You have the white cover beside the left wheel of a delivery robot, 3,000 a year. It goes on sideways, after the front and rear covers and before the one above. Datum: floor, under the middle of the axle; x rearward, y outward.

- Tyre: 170 mm across, outer face at y 220. Stay within y 275.
- M4 nuts facing outward: x -194, z 291, on a face at y 205; x -154, z 79, on a face at y 210.
- Floor plate: underside at z 42, M4 thread at x 135, y 205.
- Rear: a steel tab and the rear cover leave a gap from x 186.5 to 188. An M4 screw crosses it at y 193, z 207.
- Above: a pillar cover with a 3 mm wall. The seam climbs from z 306 at x -176 to z 411 at x 74. Keep the two flush.
- A lidar at x -200, y 0 scans within z 155 to 172 and must see 108 degrees from straight ahead.

Feet and mops knock it.

Only two screws can be driven from outside in front, so the rest of the edge is held by features that engage as the covers slide in. Injection-moulded PC-ABS, 3 mm thick and drawn sideways, gives all of them in one piece.

At the rear a forked lug, 1.5 mm thick, enters the gap and is clamped by the screw that crosses it. Below, a slotted foot slips under the floor plate. The foot lies along the draw for some 40 mm, and parallel faces would drag in the mould, so its flanks, top, underside and slot have at least 0.5 degree of draft. This takes up to 0.4 mm off the top and each flank at the tip. At the screw the top lies 0.3 mm below the plate, and the screw draws it up. Along the top a tongue, 42 mm long and 6 mm high, rises behind the pillar cover and stops this cover's edge from standing proud of it. Against a knock inward the tongue gives no support; there the edge has only its own stiffness to bring it back flush.

The front screws sit in wells whose seats lie 20 mm outside the steel faces, on solid towers that carry the clamping force.

The lidar's slot runs back to about x -122. The line of sight at 108 degrees crosses the cover near there, and the slot flares outward to stay clear of it.

The widest point is y 250. The hem ends 22 mm above the floor.

The part in FreeCAD (millimetres):

```python
"""Left skirt. Outward is -y here, against the brief's +y; the tables and constants give y as positive outward."""

import math
import FreeCAD as App
import Part
from FreeCAD import Vector

WALL = 3
DRAFT = 1
RIM_Y = 217
LAND = 2
FACET_Y = 244
HEM_Z = 22
SIDE_ROWS = [  # station; front edge x, y, z; rear edge x, z; crown y; fullness
    (0, -180, 231, 0, 178, 0, 238, 5),
    (60, -187, 232, 60, 188, 60, 244, 5),
    (140, -203, 229, 140, 198, 140, 249, 5),
    (200, -211, 226, 200, 201, 205, 250, 5),
    (245, -213, 223, 238, 193, 252, 249, 5),
    (280, -212, 221, 264, 144, 294, 248, 4.6),
    (315, -210, 220, 286, 110, 342, 246, 4.2),
    (360, -206, 219, 312, 101, 410, 243, 4),
    (420, -191, 219, 368, 111, 475, 243, 4),
    (460, -180, 219, 405, 118, 515, 247, 3.4),
    (530, -157, 219, 480, 130, 585, 252, 2.6),
    (740, -91, 219, 700, 164, 785, 253, 2.4),
    (960, -22, 219, 930, 199, 990, 253, 2.4),
    (1030, -1, 219, 1002, 210, 1058, 252, 2.4),
    (1060, 8, 219, 1031, 215, 1088, 243, 2.4),
    (1085, 15, 219, 1058, 219, 1114, 219, 2.4),
    (1105, 21, 219, 1078, 223, 1134, 196, 2.4)]
PILLAR_TOP = [(0, 1003), (13, 1029), (33, 1051), (59, 1067), (90, 1078), (130, 1089), (166, 1099), (187, 1103), (203, 1098), (211, 1084), (210, 1062)]
SIDE_SEAM = [(-260, 306), (-176, 306), (74, 411), (160, 413)]
SKIRT_TOE_R, SKIRT_RIB = 42, (105, 28, 56)  # the rib inside the hem, behind the wheel, by x and its two z
SLOT_Z, SLOT_END_X = (150, 177), -122
SKIRT_SCREWS = [(-194, 291, 205, 225), (-154, 79, 210, 230)]  # x, z, y of the frame behind, y of the head's seat
FIN_X, FIN_Y, FIN_DRAFT = 135, 205, 0.5  # the skirt's slotted foot under the bottom plate
LUG_T, LUG_H, LUG_DRAFT, LUG_TIP = 1.5, 14, 0.6, 10  # its forked lug, which the rear cover's upper corner screw clamps on the deck's tab; lug and foot reach that far past their screws, with a lead-in
TONGUE_X, TONGUE_H, TONGUE_T, TONGUE_GAP = (20, 62), 6, 2.5, 0.2  # its tongue, over which the pillar cover closes
LINER_PLAY = 1
REAR_SCREWS = [(100, 98, 229, 236), (100, 170, 229, 236), (195, 79, 188, 208), (193, 207, 188, 208)]  # y, z, x of the frame behind, x of the head's seat
PLATE_Z = 42
FRAME_Y = 205
M3, M4, M5 = 3, 4, 5
CLEAR = {M3: 3.4, M4: 4.5, M5: 5.5}
SLOT_PLAY = 0.8
OUTWARD = Vector(0, -1, 0)


def tan(degrees):
    return math.tan(math.radians(degrees))


def steps(first, last, count):
    return [first + (last - first) * k / (count - 1) for k in range(count)]


def between(rows, at):
    """The values of a table at any place of its first column, on curves that never overshoot the rows."""
    k = min(max(sum(row[0] <= at for row in rows) - 1, 0), len(rows) - 2)
    rate = lambda i: [(b - a) / (rows[i + 1][0] - rows[i][0]) for a, b in zip(rows[i], rows[i + 1])]
    slope = lambda i: [2 * p * q / (p + q) if p * q > 0 else 0 for p, q in zip(rate(max(i - 1, 0)), rate(min(i, len(rows) - 2)))]
    h = rows[k + 1][0] - rows[k][0]
    t = (at - rows[k][0]) / h
    return [(1 + 2 * t) * (1 - t) ** 2 * a + t * (1 - t) ** 2 * h * p + t * t * (3 - 2 * t) * b + t * t * (t - 1) * h * q
            for a, b, p, q in zip(rows[k], rows[k + 1], slope(k), slope(k + 1))][1:]


def block(x, y, z):
    """A box between two values of x, of y and of z."""
    return Part.makeBox(*(abs(b - a) for a, b in (x, y, z)), Vector(min(x), min(y), min(z)))


def peg(at, way, length, d, draft):
    """A round boss: d across at its start, widening by the draft."""
    return Part.makeCone(d / 2, d / 2 + length * tan(draft), length, at, way)


def line(a, b):
    return Part.LineSegment(a, b).toShape()


def rounded(points, radius=0):
    """A polygon with one corner radius, or one for each corner."""
    radii = radius if isinstance(radius, (list, tuple)) else [radius] * len(points)
    corners, runs = [Vector(*p) for p in points], []
    for k, (here, r) in enumerate(zip(corners, radii)):
        back, on = (corners[k - 1] - here).normalize(), (corners[(k + 1) % len(corners)] - here).normalize()
        half = back.getAngle(on) / 2
        reach = r / math.tan(half)
        runs.append((here + back * reach, here + (back + on).normalize() * (r / math.sin(half) - r), here + on * reach))
    edges = []
    for run, following, r in zip(runs, runs[1:] + runs[:1], radii):
        if r:
            edges.append(Part.Arc(*run).toShape())
        edges.append(line(run[2], following[0]))
    return Part.Wire(edges)


def inset(points, by):
    """The corners of an open anticlockwise run whose sides are moved inward."""
    corners, out = [Vector(x, y, 0) for x, y in points], []
    sides = [(b - a).normalize() for a, b in zip(corners, corners[1:])]
    for here, before, after in zip(corners, sides[:1] + sides, sides + sides[-1:]):
        normal = Vector(0, 0, 1).cross(before + after) * (1 / (1 + before.dot(after)))
        out.append((here.x + normal.x * by, here.y + normal.y * by))
    return out


def across(points, y0, y1, radius=0):
    """A prism along y on a polygon of x and z."""
    return Part.Face(rounded([(x, y0, z) for x, z in points], radius)).extrude(Vector(0, y1 - y0, 0))


def along(points, x0, x1, radius=0):
    """A prism along x on a polygon of y and z."""
    return Part.Face(rounded([(x0, y, z) for y, z in points], radius)).extrude(Vector(x1 - x0, 0, 0))


def tapered(at, width, height, depth, draft):
    """A rectangle of x and z that widens by the draft as it goes outward."""
    x, y, z = at

    def outline(out, grow):
        w, h = width / 2 + grow, height / 2 + grow
        return rounded([(x + sx * w, y - out, z + sz * h) for sx, sz in ((-1, -1), (1, -1), (1, 1), (-1, 1))])
    return Part.makeLoft([outline(0, 0), outline(depth, depth * tan(draft))], True, True)


def swept(grid, to):
    """All that lies between a free-form face through rows of points and a plane across y."""
    def section(row):
        a, b = (Vector(p.x, to, p.z) for p in (row[0], row[-1]))
        curve = Part.BSplineCurve()
        curve.interpolate(Points=row, Parameters=[float(k) for k in range(len(row))])
        return Part.Wire([curve.toShape(), line(row[-1], b), line(b, a), line(a, row[0])])
    return Part.makeLoft([section(row) for row in grid], True, False, False, 8)


def screw_well(at, way, floor, bore, head, depth, draft):
    """A screw's hole through a floor of that thickness, and the well above it that takes the head."""
    shank, mouth = bore / 2 + floor * tan(0.5), head / 2 + depth * tan(draft)
    hole = Part.makeCone(bore / 2, shank, floor, at, way)
    return hole.fuse(Part.makeCone(head / 2, mouth, depth, at + way * floor, way))


def slot(at, play, d, depth):
    """A hole towards -x that lets its screw move along y by that play each way."""
    x, y, z = at
    r, y0, y1 = d / 2, y - play, y + play
    outline = Part.Wire([
        line(Vector(x, y0, z - r), Vector(x, y1, z - r)),
        Part.Arc(Vector(x, y1, z - r), Vector(x, y1 + r, z), Vector(x, y1, z + r)).toShape(),
        line(Vector(x, y1, z + r), Vector(x, y0, z + r)),
        Part.Arc(Vector(x, y0, z + r), Vector(x, y0 - r, z), Vector(x, y0, z - r)).toShape()])
    return Part.Face(outline).extrude(Vector(-depth, 0, 0))


def side_body(sink=0.0):
    """All that lies inboard of the left side's face, with its flat facet; sink moves the face inward."""
    grid = []
    for station in [*steps(0, 200, 9), *steps(218, 560, 20), *steps(585, 985, 15), *steps(1005, 1105, 11)]:
        xf, yf, zf, xr, zr, crown, full = between(SIDE_ROWS, station)
        edge = lambda u: yf + (RIM_Y + LAND - yf) * (u + 1) / 2
        grid.append([Vector(xf + (xr - xf) * (u + 1) / 2, sink - edge(u) - (crown - edge(u)) * (1 - abs(u) ** full), zf + (zr - zf) * (u + 1) / 2) for u in steps(-1.12, 1.12, 21)])
    return swept(grid, sink - 170).cut(across([(-260, 325), (300, 500), (300, 1200), (-260, 1200)], sink - FACET_Y, -300))


def side_outline(y, by=0.0):
    front = [(r[0], r[2]) for r in (between(SIDE_ROWS, s) for s in [*steps(5, 380, 16), *steps(430, 1000, 14)])]
    rear = [(r[3], r[4]) for r in (between(SIDE_ROWS, s) for s in [*steps(5, 200, 8), *steps(218, 380, 10), *steps(420, 1000, 14)])]
    points = [Vector(x, y, z) for x, z in inset(rear + PILLAR_TOP[::-1] + front[::-1], by)]
    curve = Part.BSplineCurve()
    curve.interpolate(points)
    return Part.Wire([curve.toShape(), line(points[-1], points[0])])


def side_prism(*levels):
    """The side's outline through levels of (y, inset)."""
    return Part.makeLoft([side_outline(y, by) for y, by in levels], True, True)


def seam_side(way, gap=LINER_PLAY / 2):
    """All above (1) or below (-1) the slanting seam between pillar cover and skirt."""
    seam = [(x, z + way * gap) for x, z in SIDE_SEAM]
    return across([*seam, (300, seam[-1][1]), (300, 400 + way * 800), (-260, 400 + way * 800)], -300, -150)


def lidar_notch(grow=0.0):
    """The flared end of the lidar slot in the left skirt."""
    def outline(y, by):
        low, high, end = SLOT_Z[0] - by, SLOT_Z[1] + by, SLOT_END_X + 2.5 * by
        return rounded([(-260, y, low), (end, y, low), (end, y, high), (-260, y, high)], [0, 5 + by, 5 + by, 0])
    return Part.makeLoft([outline(-212, grow - 3), outline(-262, grow + 5)], True, True)


def skirt_wells():
    return [screw_well(Vector(x, -frame, z), OUTWARD, seat - frame, CLEAR[M4], 8.6, 30, DRAFT) for x, z, frame, seat in SKIRT_SCREWS]


def tongue_prism():
    (x0, z0), (x1, z1), (front, rear) = *SIDE_SEAM[1:3], TONGUE_X
    corners = [(front, -TONGUE_T - 1), (rear, -TONGUE_T - 1), (rear, TONGUE_H), (front, TONGUE_H)]
    return across([(x, z0 + (x - x0) * (z1 - z0) / (x1 - x0) + rise) for x, rise in corners], -300, -RIM_Y, [0, 0, 3, 3])


def skirt_tongue():
    """It steps in from the skirt's top edge and rises behind the pillar cover."""
    step = tongue_prism().common(seam_side(-1)).common(side_body(WALL / 2))
    rise = tongue_prism().common(side_body(WALL + TONGUE_GAP))
    return step.fuse(rise).cut(side_body(WALL + TONGUE_GAP + TONGUE_T))


def skirt_lug():
    """A drafted fork; it slides in between the deck's tab and the rear cover, and is snug at the tab's edge."""
    y, z, frame, seat = REAR_SCREWS[3]
    tip, thin = (frame - LUG_T / 2, LUG_TIP - y, z), LUG_T - 2 * (FRAME_Y - y + LUG_TIP) * tan(LUG_DRAFT)
    fork = slot((frame + 1, LUG_TIP - y, z), LUG_TIP + SLOT_PLAY, M4 + 2 * SLOT_PLAY, LUG_T + 2)
    return tapered(tip, thin, LUG_H, 55, LUG_DRAFT).cut(fork).common(side_body(WALL / 2))


def skirt_foot():
    """A drafted fork under the bottom plate; its top reaches the plate's level only at the skirt's wall."""
    side_view = along([(M4 - FIN_Y, PLATE_Z), (LUG_TIP - FIN_Y, PLATE_Z - 1), (LUG_TIP - FIN_Y, PLATE_Z - WALL + 0.15), (-FIN_Y - 6, PLATE_Z - WALL), (-260, PLATE_Z - 4), (-260, PLATE_Z)], FIN_X - 9, FIN_X + 9)
    tip = (FIN_X, LUG_TIP - FIN_Y, PLATE_Z - 10)
    fork = Part.Face(rounded([(FIN_X + x, y - FIN_Y, 30) for x, y in ((-2.3, -2.5), (2.3, -2.5), (2.5, 18.5), (-2.5, 18.5))], [2.2, 2.2, 0, 0])).extrude(Vector(0, 0, 20))
    return side_view.common(tapered(tip, 17.2, 19.2, 65, FIN_DRAFT)).cut(fork)


def make_left_skirt():
    x, low, high = SKIRT_RIB
    room = side_body(WALL).fuse(block((-300, 300), (-RIM_Y, -150), (-10, 500)))
    room = room.cut(lidar_notch(2.2).cut(side_body(11)))
    room = room.cut([peg(Vector(sx, -frame, sz), OUTWARD, 45, 12, DRAFT) for sx, sz, frame, seat in SKIRT_SCREWS])
    room = room.cut(skirt_foot())
    room = room.cut(tapered((x, -RIM_Y - 2, (low + high) / 2), 1.2, high - low, 35, 0.6))

    skirt = side_body().common(side_prism((-190, -0.3), (-260, 0.7)))
    skirt = skirt.common(seam_side(-1))
    skirt = skirt.common(across([(-181, HEM_Z), (260, HEM_Z), (260, 500), (-260, 500), (-260, 140), (-205, 140)], -300, -150, [SKIRT_TOE_R, 0, 0, 0, 0, 0]))
    skirt = skirt.cut(room)
    skirt = skirt.cut([lidar_notch(), *skirt_wells()])
    return skirt.fuse([skirt_tongue(), skirt_lug()]).removeSplitter()


result = make_left_skirt()
Part.show(result)
```
